One finger flicks this lever on a wall switch, and its tip should stand 17 to 23 mm out from the cover when tilted 12°. All distances run from its pivot along its axis. The cover's face is 0.4 mm in front. The pivot is a 2 mm pin, knurled to 2.05 mm in its middle, which must turn with the lever. The bush round it has a 7.4 mm bore, widening to 8 mm at 1.75 mm in front. Behind the pivot a cone, with a radius of 3.78 mm at 2.4 mm back growing at 12° to 4.19 mm at 4.3 mm back, stops the swing. An insulating sleeve with a plug 4.88 mm across and 3 mm long must be held at the back, its shoulder 4.6 mm from the pivot. Live metal begins 9.9 mm back, at the raised end of a tilting contact about 10 mm to the side, and 5 mm of air is required. A hand may pull 50 N at the tip against the stop. Yearly need: 400,000.

At 400,000 a year, cold heading from 5 mm brass wire wastes almost nothing, and nickel plating gives the finish. The shape is widest at the 7 mm ball and narrows both ways, so the dies open without undercuts.

The tip is 21.2 mm from the pivot and stands 20.4 mm out from the cover. The tail is 6.4 mm across, so that it lies flat along the stop's cone at 12°, and ends 4.6 mm back, which leaves over 6.5 mm of air to the nearest live metal when tilted. Its socket is 4.8 mm wide and 3.1 mm deep, and grips the sleeve's plug by 0.08 mm. The pin hole is reamed to 1.98 mm for a press fit.

With 50 N at the tip, the weakest place is where the 5 mm stem leaves the ball: about 770 N·mm, or 63 MPa, which headed brass carries easily.

CAD program (FreeCAD, mm):

```python
"""Lever."""

import FreeCAD as App
import Part
from FreeCAD import Vector

PIN_SEAT = 1.98
LEVER_D = 5
LEVER_L = 21.2
BALL_D = 7
BALL_BAND = 0.9
TAIL_D, TAIL_L, SOCKET_D, SOCKET_FLOOR, LEAD_IN = 6.4, 4.6, 4.8, 1.5, 0.2

X = Vector(1, 0, 0)
Z = Vector(0, 0, 1)

# ball with a short cylindrical band
ball = Part.makeCylinder(BALL_D / 2, BALL_BAND)
ball = ball.fuse(Part.makeSphere(BALL_D / 2, Vector(0, 0, 0), Z, -90, 0, 360))
ball = ball.fuse(Part.makeSphere(BALL_D / 2, Vector(0, 0, BALL_BAND), Z, 0, 90, 360))

# round-ended stick
shank = LEVER_L - LEVER_D / 2
stick = Part.makeCylinder(LEVER_D / 2, shank)
stick = stick.fuse(Part.makeSphere(LEVER_D / 2, Vector(0, 0, shank), Z, 0, 90, 360))

tail = Part.makeCylinder(TAIL_D / 2, TAIL_L, Vector(0, 0, -TAIL_L))
bottom_edges = [e for e in tail.Edges if e.BoundBox.ZMax < -TAIL_L + 0.01]
tail = tail.makeChamfer(LEAD_IN, bottom_edges)

socket = Part.makeCylinder(SOCKET_D / 2, TAIL_L, Vector(0, 0, -SOCKET_FLOOR - TAIL_L))
pin = Part.makeCylinder(PIN_SEAT / 2, 2 * BALL_D, Vector(-BALL_D, 0, 0), X)

result = ball.fuse(stick).fuse(tail).cut(socket).cut(pin).removeSplitter()
Part.show(result)
```
